We need 200 a year of the piece that joins a gearmotor's shaft to a robot's wheel. All distances are from the gearbox's face. The 6 mm steel shaft ends at 21 mm and has a flat, 2.5 mm off its axis, along its last 12 mm. A boss 12 mm across ends at 6 mm, and fixed screw heads near the shaft end at 7 mm. The wheel's hub has a hexagon socket 12.2 mm across flats and 5 mm deep, its floor at 30.5 mm; an M4 × 10 screw and a 0.8 mm washer clamp the floor's 3.5 mm web. The torque is 0.45 N m lasting and 0.8 N m at peak, both ways, and knocks put 75 N on the wheel. The wheel must come off without disturbing the shaft's joint.

Brass C360 turns and taps cleanly. The coupler is 21 mm long, so it starts at 9.5 mm, 2.5 mm clear of the screw heads. Its bore takes 11.5 mm of shaft and is 12.5 mm deep, so the shaft never bottoms.

At 0.8 N m an M4 set screw, whose 2.5 mm tip bears at most 1.25 mm off centre, is pushed back with about 640 N, so thread length matters. The 10 mm neck gives only 2 mm of thread, enough for an M3 that steadies the joint. I therefore leave a 15 mm collar, where an M4 gets 4.5 mm. Both press on the flat.

The outer end is milled to a 12 mm hexagon, 7 mm long in a 5 mm socket. The end face therefore seats on the socket's floor and the shoulder stays 2 mm clear. The M4 wheel screw has its own thread in the end, so the wheel comes off alone.

The model, in CadQuery:

```python
"""Wheel coupler. z = 0 is its inner end, 9.5 mm from the gearbox's face; +z points to the wheel."""

import math
import cadquery as cq

SHAFT_D = 6
HEX_AF, HEX_L, COUPLER_D, COUPLER_L, COUPLER_BORE, NECK_SCREW_Z = 12, 7, 10, 21, 12.5, 4.3  # 12 mm wheel hexagon
COLLAR_D, NECK_L, SET_SCREW_Z, HEX_CHAMFER = 15, 6.6, 9.6, 1.6

r, collar = COUPLER_D / 2, COLLAR_D / 2

# A profile in (radius, z), revolved about z
coupler = (
    cq.Workplane("XZ")
    .polyline([
        (SHAFT_D / 2 + 0.4, 0), (r - 0.4, 0), (r, 0.4), (r, NECK_L), (collar, NECK_L),
        (collar, COUPLER_L - HEX_CHAMFER), (collar - HEX_CHAMFER, COUPLER_L),
        (2, COUPLER_L), (2, COUPLER_BORE + 0.6), (SHAFT_D / 2, COUPLER_BORE), (SHAFT_D / 2, 0.4),
    ])
    .close()
    .revolve(360, (0, 0), (0, 1))
)

around_hexagon = (
    cq.Workplane("XY", origin=(0, 0, COUPLER_L))
    .circle(COLLAR_D)
    .polygon(6, 2 * HEX_AF / math.sqrt(3))
    .extrude(-HEX_L)
)
coupler = coupler.cut(around_hexagon)

# Two set screws on the shaft's flat; the one in the collar has the thread to carry the torque
neck_screw = cq.Workplane("XZ", origin=(0, 0, NECK_SCREW_Z)).circle(3 / 2).extrude(r)
set_screw = cq.Workplane("XZ", origin=(0, 0, SET_SCREW_Z)).circle(4 / 2).extrude(collar)

result = coupler.cut(neck_screw).cut(set_screw)
```
